Close the back of a robot's cast elbow housing, behind which lie a motor's tail and wire plugs.

Seen from behind, with the forearm axis as origin and distances across counted to the left, the housing's milled face runs nominally from -65 to 98 mm across and from -28 to 67 mm in height. Draft and a rounded edge narrow it near its left end, to about -26 to 65 mm in height. M5 threads stand at -39 and 88 across, at heights of -18 and 57. A gasket squeezed to 0.8 mm lies between.

The motor's axis is at 55 across and 16.8 high. Its round encoder, 58 mm across, stands out 17.2 mm beyond the gasket. The body before it is 70 mm over its corners and ends almost level with the joint. Keep the cover within 30 mm of the joint, as the conduit swings past. Factory air is dusty, 5 to 40 °C. Volume is 500 a year.

Only the encoder needs depth, so this is a low plate with one dome rather than a deep box. It is sand cast in A356, open side down on a core, then faced, drilled and painted.

The plate covers 161 × 93 mm, 1 mm inside the housing's nominal edge all round. The housing's draft and rounded edge take more than that near the left end, where the cover overhangs by up to 1.3 mm above and below. This only shows: the gasket keeps over 4 mm of land there. The plate is 8 mm high, and hollowed to a 4.5 mm wall where the wires lie.

The dome is 76 mm across at its foot and 24 mm high. Its roof is 4.5 mm thick, which leaves 2.3 mm behind the encoder and about 3 mm beside it. A milled recess, 72 mm across and 2.5 mm deep, clears the corners of the motor body at the joint.

Spot faces at 6 mm give the four M5 heads a flat seat on the cast skin.

CAD program (build123d, mm):

```python
"""Rear cover. The joint face is z = 0, with the forearm axis as origin; x is the distance across, and y points down."""

from functools import cache
from math import atan2, cos, degrees, hypot, radians, sin, sqrt, tan
from typing import NamedTuple
from build123d import *

STOCK = 2.5  # machining stock on castings
LEAD = 0.5  # lead-in chamfers
PITCH = {3: 0.5, 4: 0.7, 5: 0.8, 6: 1, 8: 1.25, 10: 1.5, 12: 1.75, 25: 1.5, 32: 1.5, 40: 1.5}
CLEAR = {3: 3.4, 4: 4.5, 5: 5.5, 6: 6.6, 8: 9, 10: 11, 16: 18}
ELBOW_NEAR = -65
ELBOW_FAR = 98
ELBOW_LOW = -28
ELBOW_TOP = 67
J4_MOTOR_ANGLE = 17
J4_GEARS = (1, 45, 70)


def top(z):
    return Plane.XY.offset(z)


def under(z):
    """Faces down; its own x and y are X and -Y."""
    return Plane((0, 0, z), (1, 0, 0), (0, 0, -1))


def polar(r, angle, at=(0, 0)):
    return at[0] + r * cos(radians(angle)), at[1] + r * sin(radians(angle))


def grid(w, h, at=(0, 0)):
    return [(at[0] + i * w / 2, at[1] + j * h / 2) for i, j in ((1, 1), (-1, 1), (-1, -1), (1, -1))]


def flipped(points):
    """The same points, seen from the other side of their plane."""
    return [(x, -y) for x, y in points]


def outline(points, radius=0):
    """A polygon with rounded corners."""
    if sum(a[0] * b[1] - a[1] * b[0] for a, b in zip(points, [*points[1:], points[0]])) < 0:
        points = points[::-1]
    with BuildSketch() as sketch:
        Polygon(*points, align=None)
        if radius:
            fillet(sketch.vertices(), radius)
    return sketch.face()


def oblong(x0, x1, y0, y1, radius=0):
    return outline([(x0, y0), (x1, y0), (x1, y1), (x0, y1)], radius)


def disc(d, at=(0, 0)):
    return Pos(*at) * Face(Wire.make_circle(d / 2))


def teardrop(a, ra, b, rb):
    """Two circles and their tangents."""
    way, far = degrees(atan2(b[1] - a[1], b[0] - a[0])), hypot(b[0] - a[0], b[1] - a[1])
    turn = degrees(atan2(sqrt(far**2 - (ra - rb) ** 2), ra - rb))
    with BuildSketch() as sketch:
        with BuildLine():
            first = ThreePointArc(polar(ra, way + turn, a), polar(ra, way + 180, a), polar(ra, way - turn, a))
            second = ThreePointArc(polar(rb, way - turn, b), polar(rb, way, b), polar(rb, way + turn, b))
            Line(first @ 1, second @ 0)
            Line(second @ 1, first @ 0)
        make_face()
    return sketch.face()


def prism(plane, face, height, draft=0, edge=0):
    """A face drawn out from a plane, with draft and a rounded far edge."""
    way = plane.z_dir * (1 if height > 0 else -1)
    face = plane * face
    with BuildPart() as part:
        extrude(face if face.normal_at().dot(way) > 0 else -face, abs(height), taper=draft)
        if edge:
            fillet(part.faces().sort_by(Axis((0, 0, 0), way))[-1].edges(), edge)
    return part.part


def spun(points, radius=0, plane=Plane.XY):
    """A profile of (r, z) revolved about a plane's normal."""
    with BuildPart() as part:
        revolve(plane.location * (Plane.XZ * outline(points, radius)), Axis(plane.origin, plane.z_dir))
    return part.part


class Facing(NamedTuple):
    """Clears a rounded rectangle down to the plane, from `above`, and leaves a spigot of (diameter, height)."""
    name: str
    plane: Plane
    span: tuple
    above: float = 8
    corner: float = 25
    spigot: tuple = ()
    fillet: float = 0

    def solids(self):
        cleared = prism(self.plane.offset(self.above), oblong(*self.span, self.corner), -self.above, edge=self.fillet)
        if self.spigot:
            r, h = self.spigot[0] / 2, self.spigot[1]
            cleared -= spun([(0, -1), (r, -1), (r, h - LEAD), (r - LEAD, h), (0, h)], plane=self.plane)
        return [cleared]


def sunk(feature, profile):
    tool = spun(profile)
    return [feature.plane.location * Pos(*point) * tool for point in feature.at]


class Seat(NamedTuple):
    """A bore, counterbore or spot face with a flat floor. One that fits is H7 and has a lead-in."""
    name: str
    plane: Plane
    d: float
    depth: float
    at: list = [(0, 0)]
    above: float = 1
    fit: bool = False
    lead: float = LEAD

    def solids(self):
        r = self.d / 2
        mouth = [(r, -self.lead), (r + self.lead, 0), (r, 0)] if self.fit else []
        return sunk(self, [(0, -self.depth), (r, -self.depth), *mouth, (r, self.above), (0, self.above)])


class Groove(NamedTuple):
    """A groove for an O-ring in a face."""
    name: str
    plane: Plane
    bore: float
    width: float
    depth: float

    def solids(self):
        return [prism(self.plane.offset(-self.depth), disc(self.bore + 2 * self.width) - disc(self.bore), self.depth + 1)]


class Slot(NamedTuple):
    """A blind slot with round ends, along its plane's x."""
    name: str
    plane: Plane
    width: float
    length: float
    depth: float

    def solids(self):
        return [prism(self.plane.offset(-self.depth), key_outline(self.width, self.length), self.depth + 1)]


class Drilled(NamedTuple):
    name: str
    plane: Plane
    d: float
    depth: float
    at: list = [(0, 0)]
    above: float = 1
    reamed: bool = False
    jig: bool = False  # drilled in a jig, not on the mill

    def solids(self):
        r = self.d / 2
        core, deep = (r - 0.1, self.depth + 1) if self.reamed else (r, self.depth)
        step = [(core, -self.depth), (r, -self.depth)] if self.reamed else []
        return sunk(self, [(0, -deep - drill_point(2 * core)), (core, -deep), *step, (r, self.above), (0, self.above)])


class Tapped(NamedTuple):
    name: str
    plane: Plane
    d: int
    depth: float
    at: list = [(0, 0)]
    above: float = 1
    drilled: float = 0  # if other than three pitches past the thread
    jig: bool = False

    @property
    def pitch(self):
        return PITCH[self.d]

    @property
    def core(self):
        return round(self.d - self.pitch + 0.01, 1)

    @property
    def deep(self):
        return self.drilled or self.depth + 3 * self.pitch

    def solids(self):
        r, core = self.d / 2, self.core / 2
        return sunk(self, [(0, -self.deep - drill_point(self.core)), (core, -self.deep), (core, -self.depth), (r, -self.depth), (r, self.above), (0, self.above)])


def drill_point(d):
    return d / 2 / tan(radians(59)) if d <= 25 else 0


def machine(features):
    """Cuts the features from the part that is being built: faces, then seats, then holes."""
    faces = [feature.solids() for feature in features if isinstance(feature, Facing)]
    rest = [[solid for feature in features if isinstance(feature, kind) for solid in feature.solids()] for kind in (Seat, Groove | Slot | Drilled | Tapped)]
    for solids in filter(None, faces + rest):
        add(solids, mode=Mode.SUBTRACT)


def centre_distance(gears):
    return gears[0] * (gears[1] + gears[2]) / 2


J4_MOTOR_AT = polar(centre_distance(J4_GEARS), J4_MOTOR_ANGLE)
REAR_COVER_HOLES = grid(127, 75, (24.5, -19.5))


def core_print(face):
    """The slab by which a cover's core lies in the mould."""
    return prism(top(-STOCK), face, -15, 5)


def rear_cover_outline(inset=0):
    return oblong(ELBOW_NEAR + 1 + inset, ELBOW_FAR - 1 - inset, -ELBOW_TOP + 1 + inset, -ELBOW_LOW - 1 - inset, 9 - inset / 2)


DOME_AT = flipped([J4_MOTOR_AT])[0]  # over the J4 encoder


@cache
def rear_cover_skin():
    with BuildPart() as skin:
        add(prism(top(-STOCK), rear_cover_outline(), 8 + STOCK, 2, 3))
        add(prism(top(4), disc(76, DOME_AT), 20, 4, 9))
    return skin.part


@cache
def rear_cover_room():
    with BuildPart() as room:
        add(prism(top(-STOCK - 1), disc(68, DOME_AT), 20.5 + STOCK, 4, 5))
        add(prism(top(-STOCK - 1), oblong(-54, 40, -48, 9, 8), 4.5 + STOCK, 4, 2))
        add(core_print(rear_cover_outline(3)))
    return room.part


REAR_COVER_SEAT = 6
REAR_COVER_CUTS = [
    Facing("joint face", under(0), (-90, 120, -50, 90)),
    Seat("room for the J4 brake", under(0), 72, 2.5, [J4_MOTOR_AT]),
    Seat("spot faces", top(REAR_COVER_SEAT), 11, 0, REAR_COVER_HOLES, above=3),
    Drilled("screw holes", top(REAR_COVER_SEAT), CLEAR[5], REAR_COVER_SEAT + 0.5, REAR_COVER_HOLES),
]


def key_outline(width, length):
    return teardrop(((width - length) / 2, 0), width / 2, ((length - width) / 2, 0), width / 2)


with BuildPart() as cover:
    add(rear_cover_skin())
    add(rear_cover_room(), mode=Mode.SUBTRACT)
    machine(REAR_COVER_CUTS)

result = cover.part
```
